At one side of a drone's camera yoke, this part holds both the tray's pivot bearing and the servo that tilts the tray, between two yoke plates whose inner faces are 20 mm apart. The pivot axis is the datum: the flanged bearing is 8 mm in diameter and 4 mm wide; the servo's shaft lies 26 mm along the part, its 32 × 16.5 mm case reaches from 17.5 to 49.5 mm, and its M2.5 screws sit at 14.1 and 52.9 mm, 4 mm either side of the centre line. M3 screws come through both plates 8 mm to either side of the axis along the part, the gears push with up to 70 N, and 300 a year are needed for dry outdoor use.

The gears mesh well only if the bearing and the servo keep their 26 mm. So one piece carries both, and the bearing's seat, the servo's window and its threads are milled in one set-up. 6061-T6 holds the press fit and the small threads; a plastic block would let both creep.

The block is 70 × 20 × 6 mm. Its 20 mm width fills the gap between the yoke plates and spaces them. The seat is 7.99 mm, a light press on the 8 mm bearing, whose flange stops on the face.

The window has 0.25 mm round the servo and leaves 1.5 mm walls beside it. Four M2.5 threads pass right through, so the servo needs no nuts.

The sides have four M3 threads, 6 mm deep. At 8 mm from the axis they clear the 4 mm radius of the bearing's seat.

The part in build123d (millimetres):

```python
"""Pitch housing."""

import math
from functools import cache
from build123d import *

TAP_DRILL = {2: 1.6, 2.5: 2.05, 3: 2.5}
YOKE_GAP = 20
BEARING_D = 8
MODULE = 0.8
SERVO_L = 32
SERVO_W = 16.5
SERVO_AXIS = 8.5
SERVO_HOLES = (38.8, 8)
SERVO_MID = SERVO_AXIS - SERVO_L / 2
WHEEL_TEETH = 48
PITCH_TEETH = 17
PITCH_CENTRES = MODULE * (WHEEL_TEETH + PITCH_TEETH) / 2
HOUSING_T = 6
HOUSING_ENDS = (-12, 58)
BLOCK_BOLT_DROP = 8
SEAT_D = BEARING_D - 0.01


def outline(corners):
    """A face through corners (x, y, radius), each rounded by its own radius."""
    points, arcs, edges = [Vector(c[0], c[1]) for c in corners], [], []
    for k, (p, corner) in enumerate(zip(points, corners)):
        a, b = (points[k - 1] - p).normalized(), (points[(k + 1) % len(points)] - p).normalized()
        half, r = math.acos(a.dot(b)) / 2, corner[2]
        arcs.append((p + a * (r / math.tan(half)), p + (a + b).normalized() * (r / math.sin(half) - r), p + b * (r / math.tan(half)), r))
    for (start, middle, end, r), following in zip(arcs, arcs[1:] + arcs[:1]):
        if r:
            edges.append(Edge.make_three_point_arc(start, middle, end))
        if (following[0] - end).length > 1e-6:
            edges.append(Edge.make_line(end, following[0]))
    face = Face(Wire(edges))
    return face if face.normal_at().Z > 0 else -face


def quad(x, y):
    return [(i * x, j * y) for j in (-1, 1) for i in (-1, 1)]


def section(points):
    """A half section (radius, z) to revolve about z."""
    return Plane.XZ * outline([(*p, 0)[:3] for p in points])


@cache
def tapped(d, depth):
    """The room of a blind tapped hole that runs from z = 0 down: thread, tap drill and drill point."""
    core, drilled = TAP_DRILL[d] / 2, depth + 0.6 * d
    return Solid.revolve(section([(0, 0), (d / 2, 0), (d / 2, -depth), (core, -depth), (core, -drilled), (0, -drilled - 0.6 * core)]), 360, Axis.Z)


def at(point, way=(0, 0, 1)):
    """A place whose z runs along way."""
    return Plane(point, z_dir=way).location


SIDE_THREAD = 6
SERVO_EAR_HOLES = [(SERVO_MID + x, y) for x, y in quad(SERVO_HOLES[0] / 2, SERVO_HOLES[1] / 2)]

low, high = HOUSING_ENDS
with BuildPart() as housing:
    with BuildSketch():
        with Locations(((low + high) / 2, 0)):
            Rectangle(high - low, YOKE_GAP)
        Circle(SEAT_D / 2, mode=Mode.SUBTRACT)
        with Locations((PITCH_CENTRES - SERVO_MID, 0)):
            RectangleRounded(SERVO_L + 0.5, SERVO_W + 0.5, 1.6, mode=Mode.SUBTRACT)
        with Locations(*[(PITCH_CENTRES - x, y) for x, y in SERVO_EAR_HOLES]):
            Circle(1.25, mode=Mode.SUBTRACT)
    extrude(amount=-HOUSING_T)
    with Locations(*[at((x, y, -HOUSING_T / 2), (0, y, 0)) for x, y in quad(BLOCK_BOLT_DROP, YOKE_GAP / 2)]):
        add(tapped(3, SIDE_THREAD), mode=Mode.SUBTRACT)

result = housing.part
```
